A glue machine's welded steel cabinet needs two rails under its 1.5 mm floor sheet, 240 a year, each spanning 1,097 mm between the front and rear base tubes, which are 40 mm high. Measured from the rail's front end, one rail holds a 3.2 kg vacuum pump by M5 screws at 763.5 and 953.5 mm, and the other a 7.5 kg solvent pot by M5 screws at 858.5 and 1,018.5 mm. All four lie on the centre line and enter from above, into blind nuts that need 7.1 mm holes. The second rail may also take 600 N from a post that stands on the floor at 499.5 mm.

The rail must lie flush with 40 mm tubes at top and bottom, so it is 40 x 40 x 2 S235 tube, sawn square to 1,097 mm and drilled in a jig. The 2 mm wall suits the blind nuts.

The post is the worst load. 600 N at 499.5 mm, with the pot's share, bends the tube with about 169 N m. Over 3,470 mm³ that is 49 MPa, far below the steel's 235 MPa, and the sag is about 1 mm.

Both hole pairs are drilled in every rail. No two holes overlap, so one piece fits either place and the welder cannot mix up two kinds. The unused pair lies closed under the floor sheet. The holes go through the top wall only, which leaves the underside whole.

The part in OpenSCAD (millimetres):

```openscad
// Floor rail, at its depth and height in the cabinet: x is measured from the rail's own centre line; y runs back from the cabinet's front, and the rail's front end is at y = 41.5; z runs up from the ground, and the rail's underside is at z = 110.

$fn = 96;
eps = 0.01;

RIVET_NUT_HOLE = 7.1;  // rivet nuts as set: hole
D = 1180;
BASE_Z = 110;
SHEET = 1.5;
TUBE = 40;
WALL = 2;
EDGE = SHEET + TUBE;
SILL_Z = BASE_Z + TUBE;
LOW_Z = BASE_Z + TUBE / 2;
SOLVENT_Y = 980;
VACUUM_Y = 900;
SOLVENT_SCREWS = [-80, 80];
VACUUM_SCREWS = [-95, 95];

module rounded_square(size, r) {
    offset(r = r) offset(delta = -r) square(size, center = true);
}

// Square tube along z, with its middle on the axis
module tube(length, size = TUBE, wall = WALL) {
    linear_extrude(length)
        difference() {
            rounded_square(size, 2 * wall);
            rounded_square(size - 2 * wall, wall);
        }
}

// Rivet nut holes through the rail's top wall
module rivet_nut_holes(middle, screws) {
    for (y = screws)
        translate([0, middle + y, SILL_Z - WALL - eps])
            cylinder(d = RIVET_NUT_HOLE, h = WALL + 2 * eps);
}

difference() {
    translate([0, D - EDGE, LOW_Z])
        rotate([90, 0, 0])
            tube(D - 2 * EDGE);
    rivet_nut_holes(SOLVENT_Y, SOLVENT_SCREWS);
    rivet_nut_holes(VACUUM_Y, VACUUM_SCREWS);
}
```
